Two cables from a truck meet two motor leads in a small housing on the motor's side; this is its lower half. Zero is the crown of the motor's tube, Ø130, with heights outward.

The tube has two M3 threads 47 mm apart along its axis. The tyre's side stands 30.5 mm from the housing's centre. Two M5 brass inserts, 17 apart along the tube, have 6.4 mm bodies 5 long, including an 8 × 1 flange whose top is at 6.5. Ring lugs screw onto them. Truck cables enter from above and motor leads leave below, square to the tube's axis. The lid meets you at 12 and is held by two 2.9 mm tapping screws 34 apart.

Current is 41 A, 100 A for seconds, at 24 V. A 12 mm test finger must not get in. The motor runs hot and the truck shakes. 40,000 a year.

Heat, current and vibration point to a glass-filled PBT of class V0, injection moulded. The underside is a saddle to the 130 mm tube, so the housing can't rock, and the mould's parting follows it.

The box is 36 × 44 mm. Two ears take the M3 screws, and end just short of the tyre. Plastic would creep under those screws and let them loosen, so each ear has a 4.5 mm hole for a brass sleeve that takes the clamping force. For the same reason the insert bosses end at 5.5 mm: the lugs are then clamped on brass flanges.

Each pole has its own channel, 11 mm wide and open at both ends, with a divider between them. The width lets a cable through but keeps a test finger out. The floor is 2 mm thick, and divider, long sides, ears and underside are cored so that thick spots don't sink. Walls have 1 to 1.5° of draft.

Left solid, the box's long sides would be 4 mm thick against the floor's 2, and would sink: each has a slot from above, 1.4 mm wide and 40 long, down to 3.5 mm, but only to 6.5 mm beside the ear's core, which reaches up to 5 mm. And between each insert boss and its channel's walls the mould would have blades of steel at most 0.35 mm thick, which would soon break: a web 6 mm wide on either side of the boss, up to its top at 5.5 mm, fills those gaps. Where web, boss and wall meet, the plastic is a little over 4 mm thick, and can still sink a little there, out of sight under the lugs.

The part in FreeCAD (millimetres):

```python
"""Terminal base."""

import math
import FreeCAD as App
import Part
from FreeCAD import Vector

MOTOR_D = 130
BOX_W = 36
BOX_L = 44
BOX_FLOOR, BOX_SPLIT, BOX_WALL = 3.5, 12, 2
ENTRY_W = 11
ENTRY_PITCH = 17
EAR_PITCH, EAR_D, EAR_H, EAR_BLEND = 47, 11, 7, 2
EAR_SLEEVE_D = 4.5  # a brass sleeve takes the screw's pull
LID_SCREW_PITCH = 34
STUD_D = 10.6
STUD_H = 6.5
INSERT = (6.4, 5)
INSERT_FLANGE = (8, 1)
QUARTER, HALF = math.tan(math.pi / 8), 1  # bulges of arcs, tan(angle / 4)


def lean(height, angle):
    return height * math.tan(math.radians(angle))


EARS = [(side * EAR_PITCH / 2, 0) for side in (-1, 1)]
STUDS = [(side * ENTRY_PITCH / 2, 0) for side in (-1, 1)]
LID_SCREWS = [(0, side * LID_SCREW_PITCH / 2) for side in (-1, 1)]
SIDES = [(side * (BOX_W + ENTRY_PITCH + ENTRY_W) / 4, 0) for side in (-1, 1)]  # middles of the long sides


def outline(z, points):
    """Closed wire through (x, y, bulge) points; the bulge bends the edge that leaves the point."""
    edges = []
    for (x1, y1, bulge), (x2, y2, _) in zip(points, points[1:] + points[:1]):
        start, end = Vector(x1, y1, z), Vector(x2, y2, z)
        if bulge:
            middle = Vector((x1 + x2 + bulge * (y2 - y1)) / 2, (y1 + y2 - bulge * (x2 - x1)) / 2, z)
            edges.append(Part.Arc(start, middle, end).toShape())
        else:
            edges.append(Part.LineSegment(start, end).toShape())
    return Part.Wire(edges)


def drafted(z, height, plan, *sizes):
    """Prism of a plan from z, narrowing by 1 degree a side."""
    near = outline(z, plan(0, *sizes))
    far = outline(z + height, plan(lean(abs(height), 1), *sizes))
    return Part.makeLoft([near, far], True, True)


def box_plan(inset, grow=0.0):
    x, y = BOX_W / 2 + grow - inset, BOX_L / 2 + grow - inset
    r = max(1.5 + grow, 0.6) - inset
    return [
        (x, r - y, 0), (x, y - r, QUARTER),
        (x - r, y, 0), (r - x, y, QUARTER),
        (-x, y - r, 0), (-x, r - y, QUARTER),
        (r - x, -y, 0), (x - r, -y, QUARTER),
    ]


def ear_plan(inset):
    end = EAR_PITCH / 2
    w = (EAR_D + 0.4) / 2 - inset
    x, y = (BOX_W + 0.4) / 2 - inset, EAR_D - inset
    r = EAR_BLEND + inset
    return [
        (end, -w, HALF), (end, w, 0),
        (x + r, w, -QUARTER), (x, w + r, 0),
        (x, y, 0), (-x, y, 0),
        (-x, w + r, -QUARTER), (-x - r, w, 0),
        (-end, w, HALF), (-end, -w, 0),
        (-x - r, -w, -QUARTER), (-x, -w - r, 0),
        (-x, -y, 0), (x, -y, 0),
        (x, -w - r, -QUARTER), (x + r, -w, 0),
    ]


def slot_plan(inset, x, length, width):
    r, end = width / 2 - inset, (length - width) / 2
    return [(x + r, -end, 0), (x + r, end, HALF), (x - r, end, 0), (x - r, -end, HALF)]


def rectangle_plan(inset, x, width, length):
    w, y = width / 2 - inset, length / 2 - inset
    return [(x + w, -y, 0), (x + w, y, 0), (x - w, y, 0), (x - w, -y, 0)]


def cones(points, z, bottom_radius, top_radius, height):
    return [Part.makeCone(bottom_radius, top_radius, height, Vector(x, y, z)) for x, y in points]


def channels(z, far):
    """The two cable channels, from the floor or roof at z out through the split toward far."""
    spread = lean(abs(far - z), 1.5)
    ways = []
    for x, _ in STUDS:
        corners = [
            (x - ENTRY_W / 2, z),
            (x + ENTRY_W / 2, z),
            (x + ENTRY_W / 2 + spread, far),
            (x - ENTRY_W / 2 - spread, far),
        ]
        section = Part.makePolygon([Vector(px, -2 * BOX_L, pz) for px, pz in corners + corners[:1]])
        way = Part.Face(section).extrude(Vector(0, 4 * BOX_L, 0))
        edges = [e for e in way.Edges if abs(e.CenterOfMass.z - z) < 0.01 and e.Length > 2 * BOX_L]
        ways.append(way.makeFillet(1.5, edges))
    return ways


def saddle():
    # drawn toward -X, which leaves the cylinder's seam at its bottom
    return Part.makeCylinder(MOTOR_D / 2, 3 * EAR_PITCH, Vector(1.5 * EAR_PITCH, 0, -MOTOR_D / 2), Vector(-1, 0, 0))


ways, shell, low = channels(BOX_FLOOR, BOX_SPLIT + 1), saddle(), -6
base = drafted(low, BOX_SPLIT - low, box_plan, lean(BOX_SPLIT - low, 1))
base = base.fuse(drafted(low, EAR_H - low, ear_plan)).removeSplitter()
base = base.cut(ways)

# cored from below, in the divider and in the long sides
base = base.cut(drafted(low, BOX_FLOOR - BOX_WALL - low, box_plan, -BOX_WALL))
slots = [drafted(BOX_SPLIT, BOX_FLOOR - BOX_SPLIT, slot_plan, 0, LID_SCREW_PITCH - 7, 2.2)]
for x, _ in SIDES:
    slots.append(drafted(BOX_SPLIT, BOX_FLOOR - BOX_SPLIT, slot_plan, x, BOX_L - 2 * BOX_WALL, 1.4))
base = base.cut(slots)

# the sides' slots are shallower beside the ears' cores
fills = [drafted(BOX_FLOOR - 1, EAR_H - BOX_FLOOR + 0.5, rectangle_plan, x, 2.2, EAR_D) for x, _ in SIDES]
base = base.fuse(fills).removeSplitter()
cores = [
    drafted(low, EAR_H - BOX_WALL - low, rectangle_plan, side * (BOX_W + 1) / 2, 2.5, EAR_D - 2 * BOX_WALL)
    for side in (-1, 1)
]
base = base.cut(cores)

# bosses of the brass inserts
boss = STUD_H - INSERT_FLANGE[1]
base = base.fuse(cones(STUDS, -1, STUD_D / 2 - 0.1, STUD_D / 2, BOX_FLOOR)).removeSplitter()
base = base.fuse(cones(STUDS, BOX_FLOOR - 1, STUD_D / 2, STUD_D / 2 - 0.1, boss - BOX_FLOOR + 1)).removeSplitter()
# webs to the channel's walls, which spare the mould thin blades
webs = [drafted(BOX_FLOOR - 1, boss - BOX_FLOOR + 1, rectangle_plan, x, ENTRY_W + 1, 6) for x, _ in STUDS]
base = base.fuse(webs).removeSplitter()

depth = INSERT[1] - INSERT_FLANGE[1] + 0.5
base = base.cut(cones(STUDS, boss - depth, INSERT[0] / 2 - 0.04, INSERT[0] / 2 + 0.02, depth))
base = base.cut(cones(EARS, -0.5, EAR_SLEEVE_D / 2 - 0.05, EAR_SLEEVE_D / 2 + 0.02, EAR_H + 0.5))
base = base.cut(cones(LID_SCREWS, BOX_SPLIT - 8, 1.09, 1.18, 8))
base = base.cut(shell)

result = base.removeSplitter()
Part.show(result)
```
